- Spindle of an optical encoder: it carries the code disc and is turned by a motor through a bellows coupling.
- Datum: the encoder's joint face, z = 0, plus toward the disc.
- Coupling: clamp hub with a 10 mm bore, z = -20.5 to -12.5.
- Two ball bearings 10 × 26 × 8 with a 0.5 shim between their inner rings, together z = -6.5 to 10. The inner rings must be held at both ends.
- Code disc: hub with an 8 mm bore, pressed on, z = 14 to 25.
- Passes through a 21 mm opening behind the bearings.
- Speed 1,770 rpm, reversing. Torque is only that of bearings and disc; what counts is that the disc runs true.
- Two hundred a year.

With almost no torque to carry, running true decides. The shaft is turned from 303, which cuts cleanly and does not rust beside the glass disc. Its seats are then ground.

One 10 mm diameter runs from the coupling end to z = 10, so bearings and coupling share a single ground surface. It is 0.004 mm over size, a light fit that does not strain such small bearings. The disc's seat is 8 mm plus 0.012 mm, which holds the hub by its press fit alone.

Between them a 13 mm collar, 4 mm long, stops the bearings on one side and the disc's hub on the other. It passes the 21 mm opening freely. At z = -6.5 a groove 1.1 mm wide and 9.6 mm in diameter takes a circlip that closes the bearing stack. The shaft is 45.5 mm long, with 0.5 mm leads at both ends.

The part in OpenSCAD (millimetres):

```openscad
// Encoder shaft.

$fn = 96;

SNUG = 0.012;
EDGE = 0.5;  // lead-in and edge break
SHOULDER_EDGE = 0.3;
BODY_L = 138;
FLANGE_T = 13;
STEP_T = 4.5;
REAR_PLATE_T = 13;
BARREL_L = 30.5;
REAR_HUB_L = 37.5;
REAR_COVER_T = 8;
RESOLVER = [17, 52.37, 24];
RESOLVER_NUT_THREAD = 4.5;
RESOLVER_SEAT = 16;
TAIL_D = 10;
TAIL_L = 8.5;
SHAFT_CLIP = [1, 9.6, 1.1, 1.8];  // DIN 471 thickness, groove, slot, width
ENCODER_ADAPTER_L = 29;
V_REACH = 7.5;
ENCODER_BEARING = [10, 26, 8];
ENCODER_BEARING_AT = 10;
ENCODER_SHIM = [10.06, 16, 0.5];
CODE_HUB = [14, 25];
CODE_SHAFT_D = 8;
COUPLING_L = 25;
COUPLING_HUB = 8;
X_BODY_FRONT = -FLANGE_T - STEP_T;
X_BODY = X_BODY_FRONT - BODY_L;
X_RESOLVER = X_BODY - REAR_HUB_L + RESOLVER_SEAT;
X_RESOLVER_NUT = X_RESOLVER - RESOLVER[2];
X_TAIL = X_RESOLVER_NUT - RESOLVER_NUT_THREAD - TAIL_L;
X_REAR_COVER = X_BODY - REAR_PLATE_T - BARREL_L;
X_ENCODER = X_REAR_COVER - REAR_COVER_T;
X_ENCODER_BASE = X_ENCODER - ENCODER_ADAPTER_L - V_REACH;
X_COUPLING = X_TAIL + COUPLING_HUB;

BEARINGS_FRONT = ENCODER_BEARING_AT - 2 * ENCODER_BEARING[2] - ENCODER_SHIM[2];
ENCODER_SHAFT_END = X_ENCODER_BASE - (X_COUPLING - COUPLING_L + COUPLING_HUB);
ENCODER_JOURNAL = TAIL_D + SNUG / 3;
CODE_SEAT = CODE_SHAFT_D + SNUG;

// Half section to revolve about Z.
module encoder_shaft_section() {
    journal_r = ENCODER_JOURNAL / 2;
    shoulder_r = (TAIL_D + 3) / 2;
    seat_r = CODE_SEAT / 2;
    polygon([
        [0, ENCODER_SHAFT_END],
        [journal_r - EDGE, ENCODER_SHAFT_END],
        [journal_r, ENCODER_SHAFT_END + EDGE],
        [journal_r, ENCODER_BEARING_AT],
        [shoulder_r - SHOULDER_EDGE, ENCODER_BEARING_AT],
        [shoulder_r, ENCODER_BEARING_AT + SHOULDER_EDGE],
        [shoulder_r, CODE_HUB[0] - SHOULDER_EDGE],
        [shoulder_r - SHOULDER_EDGE, CODE_HUB[0]],
        [seat_r, CODE_HUB[0]],
        [seat_r, CODE_HUB[1] - EDGE],
        [seat_r - EDGE, CODE_HUB[1]],
        [0, CODE_HUB[1]]
    ]);
}

// Section of the clip groove.
module encoder_shaft_groove() {
    translate([SHAFT_CLIP[1] / 2, BEARINGS_FRONT - SHAFT_CLIP[2]])
        square([TAIL_D, SHAFT_CLIP[2]]);
}

rotate_extrude()
    difference() {
        encoder_shaft_section();
        encoder_shaft_groove();
    }
```
